This part carries a small servo motor on its machine and holds the shaft's fixed bearing; distances run rearward from the mounting face. The machine needs an 80 mm square flange with its corners cut to a 90.5 mm circle, a 44 h7 pilot 3 mm high, four M5 threads on a 60 mm circle, each 30 degrees from the vertical, and a recess for a 30 x 7 mm seal, flush with the pilot's front. The shaft is 15 mm thick here, with a circlip 21.5 mm round from 6 to 7 mm. A 35 x 11 mm bearing sits from 7 to 18 mm and takes 385 N sideways and 74 N rearward; a plate with four M3 screws on a 47 mm circle, at top, bottom and sides, clamps it from behind. At 29 mm a stator stack, 83 mm round with flats at 80 mm, the top one raised to a width of 51 mm, and shallow flutes, is drawn on by four M4 bolts on a 70 mm circle at 45 degrees and located by two 3 mm dowels on a 72 mm circle, left and right. We need 10,000 a year, under 2.4 kg for the whole motor.

Ten thousand a year pays for a die, and the mass limit points to aluminium, so this is an A380 casting, turned, drilled and tapped afterwards. The outside has 1 degree of draft and the hollow 2, with walls of 2.7 mm at the mouth that follow the stack's outline. The front wall is 3.5 mm thick. That is too thin for M5 threads 10 mm deep, so bosses run back to 15.5 mm behind them.

Four ribs tie the bearing's hub to the outer wall and stiffen it. The 385 N runs from the hub through the front wall to the pilot and the M5 screws. The seat is 10.8 mm deep for an 11 mm ring. The ring therefore stands proud and the plate clamps it, not the hub. The pilot is turned first; the seat and dowel holes are then cut with the part held by it, so that shaft and stator run true to the machine.

The model, in build123d:

```python
"""Front bracket."""

import functools
import math
from build123d import *

FLATS = 80  # flange and body, over the flats
BODY_D = 83
TOP_W = 51  # raised flat on top
TOP_EDGE_R = 1.2
FLUTE_R = 5
FLUTE_CIRCLE = 89
DRAFT = 1  # outside of the castings, degrees
CORE_DRAFT = 2
STOCK = 0.5  # on machined faces of the castings
WALL = 3  # from the undrafted outline to the hollow's mouth; the outside's draft leaves 2.7 there
ROOM_CORNER = 2
ROOT_R = 0.8  # where walls and bosses meet a floor
FLANGE_D = 90.5
FLANGE_T = 8.5
FLANGE_CHAMFER = 0.4
FRONT_L = 29
PILOT_D = 44
PILOT_H = 3
RECESS_D = 30  # for a shaft seal 15 x 30 x 7 to DIN 3760, which this version goes without
RECESS_DEPTH = 7
RECESS_CHAMFER = 0.5
SHAFT_HOLE_D = 16.5
MOUNT_CIRCLE = 60
MOUNT_ANGLES = (60, 120, 240, 300)
MOUNT_THREAD = (5, 4.2, 10, 12.5)  # thread, tap drill, thread depth, drilled depth
MOUNT_CHAMFER = 0.4
FRONT_WALL = 3.5
FRONT_HUB_R = 20.5
MOUNT_BOSS_D = 8.6
FRONT_RIB_W = 2.6
RIB_Y = 15.5  # where ribs and mounting bosses end
POCKET_CORNER = 1.4
POCKET_LEDGE = 0.2
RELIEF_D = 28  # clears the inner ring and the circlip
RELIEF_Y = 5.6
LEAD_IN = 0.5
FRONT_BEARING = (15, 35, 11, 21.4)  # 6202, fixed
FRONT_BEARING_Y = 7
SEAT_FIT = 0.01  # H7
KEEPER_Y = FRONT_BEARING_Y + FRONT_BEARING[2]
KEEPER_NIP = 0.2  # the outer ring stands so far proud of the hub, so that the keeper clamps it at any width (0 to -0.12, ISO 492)
HUB_FACE_Y = KEEPER_Y - KEEPER_NIP
KEEPER_CIRCLE = 47
KEEPER_EAR_R = 4.2
KEEPER_BOSS_D = 6.2
KEEPER_ANGLES = (0, 90, 180, 270)
KEEPER_THREAD = (3, 2.5, 7.5, 9.5)
SLOTS = 12
HALF_PITCH = 180 / SLOTS
TOOTH_ANGLES = [HALF_PITCH * (2 * k + 1) for k in range(SLOTS)]
FLUTE_ANGLES = [a for a in TOOTH_ANGLES if abs(a - 90) > HALF_PITCH]
TIE_CIRCLE = 70
TIE_ANGLES = (45, 135, 225, 315)
TIE_THREAD = (4, 3.3, 9, 11.5)
TIE_BOSS_R = 3.8
DOWEL_CIRCLE = 72
DOWEL_ANGLES = (0, 180)
DOWEL = (3, 10)
DOWEL_HOLE = DOWEL[0] - 0.03  # reamed tight
DOWEL_DEPTH = 7
DOWEL_BOSS_R = 3.3


def tan(degrees):
    return math.tan(math.radians(degrees))


def polar(radius, degrees):
    return radius * math.cos(math.radians(degrees)), radius * math.sin(math.radians(degrees))


def on_circle(diameter, angles):
    return [polar(diameter / 2, a) for a in angles]


def across(y):
    """The plane across the axis at y, as seen from the shaft: a positive extrusion runs forward."""
    return Plane.XZ.offset(-y)


def half_section(points, plane=Plane.XY):
    """An outline to revolve. A point is (radius, height), or (radius, height, corner radius)."""
    with BuildSketch() as section:
        with BuildLine():
            Polyline([p[:2] for p in points], close=True)
        make_face()
        for p in points:
            if len(p) > 2:
                fillet(section.vertices().sort_by_distance((*p[:2], 0))[0], p[2])
    return plane * section.sketch


def drilled(d, depth):
    """Half section of a drilled hole that runs down from the origin."""
    return [(0, 0), (d / 2, 0), (d / 2, -depth), (0, -depth - d / 2 / tan(70))]


def hole_tool(points):
    with BuildPart() as tool:
        revolve(half_section(points, Plane.XZ), Axis.Z)
    return tool.part


def tapped_hole(d, core, thread, depth, chamfer=0.2):
    return hole_tool([(0, 0), (d / 2 + chamfer, 0), (d / 2, -chamfer), (d / 2, -thread), (core / 2, -thread), *drilled(core, depth)[2:]])


def facing_back(y):
    """The plane across the axis at y whose holes run forward. Patterns on it are upside down."""
    return Plane((0, y, 0), x_dir=(1, 0, 0), z_dir=(0, 1, 0))


def top_flat(inset=0, low=0):
    """Section of the raised flat, from low upward."""
    with BuildSketch() as flat:
        add(strip((inset - TOP_W / 2, TOP_W / 2 - inset), low, FLATS / 2 - inset))
        if inset < TOP_EDGE_R:
            fillet(flat.vertices().group_by(Axis.Y)[-1], TOP_EDGE_R - inset)
    return flat.sketch


def body_outline(inset=0):
    """The fluted section that bracket and stack share."""
    with BuildSketch() as outline:
        Circle(BODY_D / 2 - inset)
        Rectangle(FLATS - 2 * inset, FLATS - 2 * inset, mode=Mode.INTERSECT)
        add(top_flat(inset))
        with Locations(*on_circle(FLUTE_CIRCLE, FLUTE_ANGLES)):
            Circle(FLUTE_R + inset, mode=Mode.SUBTRACT)
    return outline.sketch


def rib(start, end, width):
    """The footprint of a rib or boss with round ends."""
    with BuildSketch() as footprint:
        middle = ((start[0] + end[0]) / 2, (start[1] + end[1]) / 2)
        SlotCenterPoint(middle, end, width)
    return footprint.sketch


def disc(at, radius):
    with BuildSketch() as footprint:
        with Locations(at):
            Circle(radius)
    return footprint.sketch


def strip(span, low, high):
    with BuildSketch() as footprint:
        with Locations((span[0], low)):
            Rectangle(span[1] - span[0], high - low, align=Align.MIN)
    return footprint.sketch


def room_outline():
    """Mouth of a bracket's hollow: an even wall, with bosses for tie bolts and dowels."""
    with BuildSketch() as outline:
        add(body_outline(WALL))
        with Locations(*on_circle(TIE_CIRCLE, TIE_ANGLES)):
            Circle(TIE_BOSS_R, mode=Mode.SUBTRACT)
        with Locations(*on_circle(DOWEL_CIRCLE, DOWEL_ANGLES)):
            Circle(DOWEL_BOSS_R, mode=Mode.SUBTRACT)
        offset(amount=-ROOM_CORNER)
        offset(amount=ROOM_CORNER)
    return outline.sketch


def edges_at(part, y):
    return part.edges().filter_by(lambda edge: all(abs((edge @ t).Y - y) < 0.001 for t in (0, 0.5, 1)))


@functools.cache
def front_room():
    """What the die's core leaves hollow in the front bracket: four pockets between ribs, and the room above them."""
    mouth, top, lean = FRONT_L + STOCK, KEEPER_Y + STOCK, tan(CORE_DRAFT)
    seat, floor = FRONT_BEARING[1] / 2 - 0.4, FRONT_BEARING_Y + STOCK
    with BuildSketch() as hub:
        Circle(FRONT_HUB_R)
        for angle in KEEPER_ANGLES:
            add(rib(polar(FRONT_HUB_R - 2, angle), polar(KEEPER_CIRCLE / 2, angle), KEEPER_BOSS_D))
        fillet(hub.vertices().filter_by(lambda v: abs(math.hypot(v.X, v.Y) - FRONT_HUB_R) < 0.01), POCKET_CORNER)
    with BuildSketch() as pockets:
        add(room_outline())
        offset(amount=(RIB_Y - mouth) * lean)
        add(hub.sketch, mode=Mode.SUBTRACT)
        with PolarLocations(0, 2, 0, 180):
            Rectangle(FLATS, FRONT_RIB_W, mode=Mode.SUBTRACT)
        for mount, tie in zip(on_circle(MOUNT_CIRCLE, MOUNT_ANGLES), on_circle(TIE_CIRCLE, TIE_ANGLES)):
            add([disc(mount, MOUNT_BOSS_D / 2), rib(mount, tie, FRONT_RIB_W)], mode=Mode.SUBTRACT)
        offset(amount=-POCKET_CORNER - POCKET_LEDGE)
        offset(amount=POCKET_CORNER)
    with BuildPart() as room:
        extrude(across(mouth) * room_outline(), amount=mouth - RIB_Y, taper=CORE_DRAFT)
        extrude(across(RIB_Y) * hub.sketch, amount=RIB_Y - top, taper=CORE_DRAFT, mode=Mode.SUBTRACT)
        extrude(across(RIB_Y) * pockets.sketch, amount=RIB_Y - FRONT_WALL, taper=CORE_DRAFT)
        fillet(edges_at(room.part, FRONT_WALL), ROOT_R)
        revolve(half_section([(0, floor), (seat - (top - floor) * lean, floor, 1), (seat, top), (0, top)]), Axis.Y)
    return room.part


@functools.cache
def front_casting():
    """The front bracket as it leaves the die, which parts behind the flange."""
    face, nose, floor = -STOCK, -PILOT_H - STOCK, RECESS_DEPTH - PILOT_H - STOCK
    with BuildPart() as casting:
        with BuildSketch(across(FLANGE_T)):
            Circle(FLANGE_D / 2)
            Rectangle(FLATS, FLATS, mode=Mode.INTERSECT)
        extrude(amount=FLANGE_T - face, taper=DRAFT)
        extrude(across(FLANGE_T) * body_outline(), amount=FLANGE_T - FRONT_L - STOCK, taper=DRAFT)
        revolve(half_section([(0, nose), (PILOT_D / 2 + 0.4, nose), (PILOT_D / 2 + 0.6, face, 0.6), (PILOT_D / 2 + 2, face), (PILOT_D / 2 + 2, 0), (0, 0)]), Axis.Y)
        revolve(half_section([(0, nose), (RECESS_D / 2 - 0.3, nose), (RECESS_D / 2 - 0.75, floor, 1), (0, floor)]), Axis.Y, mode=Mode.SUBTRACT)
        add(front_room(), mode=Mode.SUBTRACT)
        with Locations(across(face)), Locations(*on_circle(MOUNT_CIRCLE, MOUNT_ANGLES)):
            Cone(1.4, 1.85, FLANGE_T, align=(Align.CENTER, Align.CENTER, Align.MAX), mode=Mode.SUBTRACT)  # cored leads
    return casting.part


FRONT_FACE_CUT = [(FLANGE_D / 2 + 1, 0), (PILOT_D / 2, 0), (PILOT_D / 2, 0.3 - PILOT_H), (PILOT_D / 2 - 0.3, -PILOT_H)]
RECESS_CUT = [(RECESS_D / 2 + RECESS_CHAMFER, -PILOT_H), (RECESS_D / 2, RECESS_CHAMFER - PILOT_H), (RECESS_D / 2, RECESS_DEPTH - PILOT_H), (SHAFT_HOLE_D / 2, RECESS_DEPTH - PILOT_H)]
FRONT_SEAT_R = (FRONT_BEARING[1] + SEAT_FIT) / 2
FRONT_SEAT_CUT = [(FRONT_SEAT_R + LEAD_IN, HUB_FACE_Y), (FRONT_SEAT_R, HUB_FACE_Y - LEAD_IN), (FRONT_SEAT_R, FRONT_BEARING_Y), (RELIEF_D / 2, FRONT_BEARING_Y), (RELIEF_D / 2, RELIEF_Y), (SHAFT_HOLE_D / 2, RELIEF_Y)]
KEEPER_FACE_R = KEEPER_CIRCLE / 2 + KEEPER_EAR_R


def dowel_hole():
    return tapped_hole(DOWEL_HOLE, DOWEL[0] - 0.2, DOWEL_DEPTH - 1, DOWEL_DEPTH, chamfer=0.3)


far = FLANGE_D / 2 + 5
with BuildPart() as bracket:
    add(front_casting())
    turned = [(0, -10), (far, -10), (far, 0), *FRONT_FACE_CUT[1:], *RECESS_CUT, *FRONT_SEAT_CUT[::-1], (KEEPER_FACE_R, HUB_FACE_Y), (KEEPER_FACE_R, FRONT_L), (far, FRONT_L), (far, FRONT_L + 5), (0, FRONT_L + 5)]
    revolve(half_section(turned), Axis.Y, mode=Mode.SUBTRACT)
    face = bracket.faces().filter_by(Plane.XZ).filter_by_position(Axis.Y, -0.01, 0.01).sort_by(SortBy.AREA)[-1]
    chamfer(face.outer_wire().edges(), FLANGE_CHAMFER)
    with Locations(across(0)), Locations(*on_circle(MOUNT_CIRCLE, MOUNT_ANGLES)):
        add(tapped_hole(*MOUNT_THREAD, chamfer=MOUNT_CHAMFER), mode=Mode.SUBTRACT)
    with Locations(facing_back(HUB_FACE_Y)), Locations(*on_circle(KEEPER_CIRCLE, KEEPER_ANGLES)):
        add(tapped_hole(*KEEPER_THREAD), mode=Mode.SUBTRACT)
    with Locations(facing_back(FRONT_L)):
        with Locations(*on_circle(TIE_CIRCLE, TIE_ANGLES)):
            add(tapped_hole(*TIE_THREAD), mode=Mode.SUBTRACT)
        with Locations(*on_circle(DOWEL_CIRCLE, DOWEL_ANGLES)):
            add(dowel_hole(), mode=Mode.SUBTRACT)

result = bracket.part
```
